Design the recessed panel that holds a public robot's main switch and brake-release key switch in its back, where passing bags must not knock the rocker. It fits an opening 80 mm wide and 42 mm high, with 8 mm corners, in a 3 mm painted ABS shell; taking the shell's outer face as datum, the rocker's top must lie at least 3 mm below it. The snap-in rocker needs a 19.2 × 12.9 mm cut-out, has a 21 × 15 mm bezel and stands 5.1 mm proud of its panel, the key switch has an M16 barrel with a 20 mm flange and a nut 19 mm across flats, a thumb presses with up to 50 N, water may run down the shell, which leans 8.5° from upright with its outer face turned down, and 120 are made a year.

The rocker sets the depth: with the panel 9 mm below the shell's face, its top lies 3.9 mm down. The well is printed in PA12 and painted like the shell, since a small box with two cut-outs does not justify a tool at 120 a year.

The body is 0.8 mm smaller than the opening all round. A flange 2.5 mm thick laps 6 mm over the shell's outside. It covers the edge of the cut and gives about 15 cm² of bond; a thumb's 50 N presses the flange onto the shell instead of peeling it off.

Side walls are 2.5 mm and the floor is 3 mm. The switches sit 17 mm to either side of the middle, which leaves more than 13 mm between bezel and key flange. The key's hole is 16.3 mm, an easy fit for its M16 thread. The outer edges are chamfered by 1 mm.

The well needs no drain hole: with the shell's lean of 8.5°, its lower wall falls 1.7 mm over the 11.5 mm from floor to mouth, so water runs out. The bond runs unbroken round the flange, to keep water out of the opening.

The model, in FreeCAD:

```python
"""Switch well. Bonded into the torso's back, whose outside is z = 0; the rocker stays 3.9 below it."""

import FreeCAD as App
import Part
from FreeCAD import Vector

WALL = 3
PRINTED = 2.5  # wall of the printed covers
BED = 0.3  # play of the key switch's barrel in its hole, on the diameter
SEAM = 0.8  # gap between shells
LAP = 6
FAR = 2000  # reach of a cut that goes through everything
SWITCH_WELL = (80, 42, 8)
SWITCH_DEPTH = 9
SWITCH_AT, KEY_AT = (-17, 0), (17, 0)
PANEL_THREAD = 16


def window(size, start, end, grow=0):
    """A rectangle of (width, height, corner radius), grown all round, as a block from z = start to end."""
    width, height = size[0] + 2 * grow, size[1] + 2 * grow
    block = Part.makeBox(width, height, end - start, Vector(-width / 2, -height / 2, start))
    corners = [e for e in block.Edges if e.BoundBox.ZLength > (end - start) / 2]
    return block.makeFillet(size[2] + grow, corners)


bottom = -SWITCH_DEPTH - WALL

well = window(SWITCH_WELL, bottom, 0, grow=-SEAM)
flange = window(SWITCH_WELL, 0, PRINTED, grow=LAP)
body = well.fuse(flange).removeSplitter()
rims = [e for e in body.Edges
        if abs(e.CenterOfMass.z - PRINTED) < 1e-4 or abs(e.CenterOfMass.z - bottom) < 1e-4]
body = body.makeChamfer(1, rims)
body = body.cut(window(SWITCH_WELL, -SWITCH_DEPTH, FAR, grow=-SEAM - PRINTED))

key = Part.makeCylinder((PANEL_THREAD + BED) / 2, WALL, Vector(*KEY_AT, bottom))
# rocker switch cut-out
rocker = Part.makeBox(19.2, 12.9, WALL, Vector(SWITCH_AT[0] - 19.2 / 2, SWITCH_AT[1] - 12.9 / 2, bottom))

result = body.cut(key).cut(rocker).removeSplitter()
Part.show(result)
```
